A wire feeder rides inside the fork of a welding robot's forearm and needs something to stand on. Distances are in mm from the forearm's axis and forward from its flat root face.

- Root face: two M6 threads, 58 below the axis and 18 to either side.
- Other screws, and the recess they sit in, take up the root face to 45.5 below the axis.
- Feeder: its flat underside is 84 below the axis. It has four M6 threads at 55 and 135 forward, 26 to either side, screwed from below.
- It weighs 2.2 kg, with its centre 110 forward.
- The fork's walls are 92 apart.
- The forearm rolls ±150° and stops hard: allow 3 g in any direction.
- Weld spatter; 800 a year.

Two flat faces at right angles ask for one bend. The bracket is an angle, laser-cut from 4 mm S355 and folded once to a 4 mm inside radius.

The long leg reaches 152 mm forward, past the last feeder screws, with its upper face 84 mm below the axis. The upright ends 48 mm below the axis, 2.5 mm clear of the recess. At 80 mm wide the bracket has 6 mm of air to either wall of the fork.

The worst section is the upright, across its two 6.6 mm holes. At 3 g the feeder puts 2.2 × 9.81 × 3 × 0.11 = 7.1 N m on it. With 66.8 mm of width left, the section modulus is 66.8 × 4² / 6 = 178 mm³, so the stress is 40 MPa. That is low for S355 and leaves room for fatigue. It is tumbled and painted.

The part in build123d (millimetres):

```python
"""Feeder bracket. x points forward and is 290 at the root face; y = z = 0 is the forearm's axis, z up."""

import math
from build123d import *

CLEAR = {3: 3.4, 4: 4.5, 5: 5.5, 6: 6.6, 8: 9, 10: 11, 12: 13.5, 16: 18}


def polar(r, angle, centre=(0, 0)):
    return centre[0] + r * math.cos(math.radians(angle)), centre[1] + r * math.sin(math.radians(angle))


def corners(u0, u1, v0, v1):
    return [(u0, v0), (u1, v0), (u1, v1), (u0, v1)]


def disc(d, centre=(0, 0)):
    return [(*centre, d / 2)]


def inset(outline, by):
    return [(u, v, r - by) for u, v, r in outline]


def band(outline):
    """Start, middle and end of the arc on which the band lies on each circle."""
    normals = []
    for (u0, v0, r0), (u1, v1, r1) in zip(outline, outline[1:] + outline[:1]):
        normals.append(math.degrees(math.atan2(v1 - v0, u1 - u0) - math.acos((r0 - r1) / math.hypot(u1 - u0, v1 - v0))))
    arcs = []
    for k, (u, v, r) in enumerate(outline):
        sweep = (normals[k] - normals[k - 1]) % 360 - 360 * (r < 0)
        arcs.append([polar(r, normals[k - 1] + f * sweep, (u, v)) for f in (0, 0.5, 1)])
    return arcs


BRACKET_T = 4
ROOT_FRONT = 290
FEEDER_BRACKET_SCREWS, FEEDER_SCREWS, FEEDER_Z = [(-18, -58), (18, -58)], corners(345, 425, -26, 26), -84


def way(side):
    return Vector(*[(1 if side[0] == "+" else -1) * (side[1] == a) for a in "XYZ"])


def spot(axis, level, at=(0, 0)):
    u, v = at[:2]
    return Vector({"X": (level, u, v), "Y": (u, level, v), "Z": (u, v, level)}[axis[-1]])


def seat(side, level, at=(0, 0), heading=0):
    """A place on a side of a piece: z points out of that side, x along the heading."""
    return Plane(spot(side, level, at), x_dir=spot(side, 0, polar(1, heading)), z_dir=way(side)).location


def rim(axis, level, outline):
    if len(outline) == 1:
        return Wire.make_circle(outline[0][2], Plane(seat("+" + axis[-1], level, outline[0], 17)))
    arcs = [[spot(axis, level, p) for p in arc] for arc in band(outline)]
    return Wire([e for a, b in zip(arcs, arcs[1:] + arcs[:1]) for e in (Edge.make_three_point_arc(*a), Edge.make_line(a[2], b[0]))])


def slab(axis, outline, start, end, draft=0, edge=0):
    """The outline extruded along an axis from start to end, narrowing by the draft, its far edge rounded."""
    if draft:
        far = inset(outline, abs(end - start) * math.tan(math.radians(draft)))
        solid = Solid.make_loft([rim(axis, start, outline), rim(axis, end, far)], ruled=True)
    else:
        solid = Solid.extrude(Face(rim(axis, start, outline)), spot(axis, end - start))
    if edge:
        top = solid.faces().sort_by(Axis((0, 0, 0), spot(axis, end - start)))[-1]
        solid = solid.fillet(edge, top.edges())
    return solid


def holes(d, spots):
    return [disc(d, at) for at in spots]


def folded(path, t, y0, y1):
    """A strip from y0 to y1 whose middle follows a path of (x, z), bent to an inside radius of one thickness."""
    points = [Vector(x, z) for x, z in path]
    runs = [(q - p).normalized() for p, q in zip(points, points[1:])]
    sides = [Vector(-d.Y, d.X) * (t / 2) for d in (runs[0], *(p + q for p, q in zip(runs, runs[1:])), runs[-1])]
    with BuildPart() as strip:
        with BuildSketch(Plane.XZ.offset(-y1)) as section:
            Polygon(*[p + s for p, s in zip(points, sides)], *[p - s for p, s in zip(points, sides)][::-1], align=None)
            for corner, before, after in zip(points[1:], runs, runs[1:]):
                for s, radius in ((1, t), (-1, 2 * t)):
                    fillet(section.vertices().sort_by_distance(corner + (after - before) * (s * t / 2))[0], radius)
        extrude(amount=y1 - y0, dir=(0, -1, 0))
    return strip.part


FEEDER_BRACKET_PATH = [(442, FEEDER_Z - BRACKET_T / 2), (ROOT_FRONT + BRACKET_T / 2, FEEDER_Z - BRACKET_T / 2), (ROOT_FRONT + BRACKET_T / 2, -48)]
FEEDER_HALF = 40

with BuildPart() as bracket:
    add(folded(FEEDER_BRACKET_PATH, BRACKET_T, -FEEDER_HALF, FEEDER_HALF))
    add([slab("Z", hole, FEEDER_Z - BRACKET_T, FEEDER_Z) for hole in holes(CLEAR[6], FEEDER_SCREWS)], mode=Mode.SUBTRACT)
    add([slab("X", hole, ROOT_FRONT, ROOT_FRONT + BRACKET_T) for hole in holes(CLEAR[6], FEEDER_BRACKET_SCREWS)], mode=Mode.SUBTRACT)

result = bracket.part
```
